- Carries the bearing of a crank that pushes a shuttle's wheel beam down.
- Datum: the outer face of the 8 mm steel end wall, and the crank's axis. The wall may be drilled and tapped.
- Bearing: self-aligning needle bearing, 40 x 62 x 20 mm, from 4 to 24 mm outside the datum face. A ring beside it needs 3 mm more. Both go in from outside.
- A circlip of about 49 mm turns behind the bearing.
- The wheel beam moves up and down 37 mm outside the datum face. A cover lies 41 mm above the axis.
- Load: up to 11 kN, upright, from zero at every change of direction.
- The block is set by hand until the shaft turns freely, and must then never shift.
- 400 a year, for cold stores.

This bearing sits outside the wall to be near the crank's load, so it needs a solid block, screwed on and then locked.

The block is 110 x 72 x 27 mm. Its depth adds up from the datum face: a 4 mm shoulder, 20 mm of bearing and 3 mm for the ring. The shoulder's 55 mm bore clears the circlip and still backs the outer ring. Over the seat 5 mm of metal remain, and the top stays 5 mm under the cover.

Four 9 mm holes, 88 x 44 mm apart, give M8 screws room while the block is set. Then two 8 mm dowels, 88 mm apart on the axis's height, are reamed through block and wall together. They alone would carry 11 kN at 109 MPa in shear.

C45 flat bar needs little more than boring and drilling, and is zinc-plated.

The model, in FreeCAD:

```python
"""Changeover block. It stands outside the end wall, and brings the bearing close to the crank's roller."""

import FreeCAD as App
import Part
from FreeCAD import Vector

LEAD_IN = 0.5
SEAT_GRIP = 0.015
CLEAR = {3: 3.2, 4: 4.5, 5: 5.5, 6: 6.6, 8: 9, 10: 11}
CHANGE_BEARING = {"bore": 40, "outside": 62, "width": 20}  # PNA 40/62, self-aligning: the loaded shaft tilts 0.25 degrees here
BACKING_T = 3
BLOCK = (110, 72, 27)
BLOCK_SCREWS = (88, 44)
BLOCK_SHOULDER = 55
DOWEL_D = 8
JOURNAL_L = CHANGE_BEARING["width"] + BACKING_T
BLOCK_SEAT = CHANGE_BEARING["outside"] - SEAT_GRIP

length, width, height = BLOCK
block = Part.makeBox(length, width, height, Vector(-length / 2, -width / 2, 0))
block = block.cut(Part.makeCylinder(BLOCK_SHOULDER / 2, height))
block = block.cut(Part.makeCylinder(BLOCK_SEAT / 2, JOURNAL_L, Vector(0, 0, height - JOURNAL_L)))
block = block.cut(Part.makeCone(BLOCK_SEAT / 2, BLOCK_SEAT / 2 + LEAD_IN, LEAD_IN, Vector(0, 0, height - LEAD_IN)))

for x in (-BLOCK_SCREWS[0] / 2, BLOCK_SCREWS[0] / 2):
    for y in (-BLOCK_SCREWS[1] / 2, BLOCK_SCREWS[1] / 2):
        block = block.cut(Part.makeCylinder(CLEAR[8] / 2, height, Vector(x, y, 0)))
    block = block.cut(Part.makeCylinder(DOWEL_D / 2, height, Vector(x, 0, 0)))

result = block.removeSplitter()
Part.show(result)
```
